- Holds a plug-in rotor arm to the body of a cargo drone; undone by hand to take the arm off.
- Datum: the face where the arm's flange meets the body's block; outboard is positive.
- Block: male thread M66 × 1.5 from 0 to −10 mm, with a nylon pellet in it against loosening.
- Arm flange: 62 mm across, from 0 to 3 mm.
- Arm fairing: starts at 3.2 mm, 56 mm across, and tapers outward. The loosened nut must slide back over it. Screw heads stand out of it from 16.1 mm.
- The body's skin begins at −13 mm.
- Load: the arm's root moment of 37 N m can pull on the flange with up to 600 N.
- Rain, dew and vibration; 600 a year.

The nut has to pull on a 62 mm flange yet pass a 56 mm fairing. That leaves a narrow ring to press on, so a lip with a 56.6 mm bore bears on the outer 2.7 mm of the flange. The lip is 3 mm thick; The moment pulls on one side, so the 600 N is taken on a quarter of the flange's edge, π × 62 / 4 = 49 mm: 600 / (49 × 3) is about 4 MPa in shear. The lip also bends. From the middle of the ring it presses on to the 66 mm bore is 3.35 mm, and 600 × 3.35 / (49 × 3² / 6) is about 27 MPa, far below the 240 MPa at which 6061-T6 yields.

The thread uses all 10 mm of the block's, and the nut ends there, 3 mm clear of the skin. The total length is 16 mm. The lip's face, at 6 mm, leaves just the 10 mm that the nut needs to come off its thread before it meets the screw heads.

Outside it is 73 mm across, with sixteen flutes 1.2 mm deep for wet or gloved fingers. Under a flute 2.3 mm of wall remains over the thread.

Thread, bore and lip are all round about one axis, so it is turned from 6061 tube and the flutes are milled afterwards. Anodising protects it outdoors.

CAD program (CadQuery, mm):

```python
"""Collar nut."""

import cadquery as cq

COLLAR_D, COLLAR_FROM, COLLAR_TO, COLLAR_LIP_D = 73, -10, 6, 56.6
COLLAR_THREAD = 66
COLLAR_FLUTES, FLUTE_D, FLUTE_DEPTH = 16, 6, 1.2
FLANGE_T = 3

COLLAR_INSIDE = [(COLLAR_FROM, COLLAR_THREAD / 2), (FLANGE_T, COLLAR_THREAD / 2), (FLANGE_T, COLLAR_LIP_D / 2), (COLLAR_TO, COLLAR_LIP_D / 2)]
COLLAR_OUTSIDE = [(COLLAR_TO, COLLAR_D / 2 - 1.5), (COLLAR_TO - 1.5, COLLAR_D / 2), (COLLAR_FROM + 0.5, COLLAR_D / 2), (COLLAR_FROM, COLLAR_D / 2 - 0.5)]
FLUTE_R = COLLAR_D / 2 - FLUTE_DEPTH + FLUTE_D / 2

nut = cq.Workplane("XY").polyline(COLLAR_INSIDE + COLLAR_OUTSIDE).close().revolve(360, (0, 0, 0), (1, 0, 0))
flutes = (
    cq.Workplane("YZ")
    .workplane(offset=COLLAR_FROM)
    .polarArray(FLUTE_R, 0, 360, COLLAR_FLUTES)
    .circle(FLUTE_D / 2)
    .extrude(COLLAR_TO - COLLAR_FROM)
)

result = nut.cut(flutes)
```
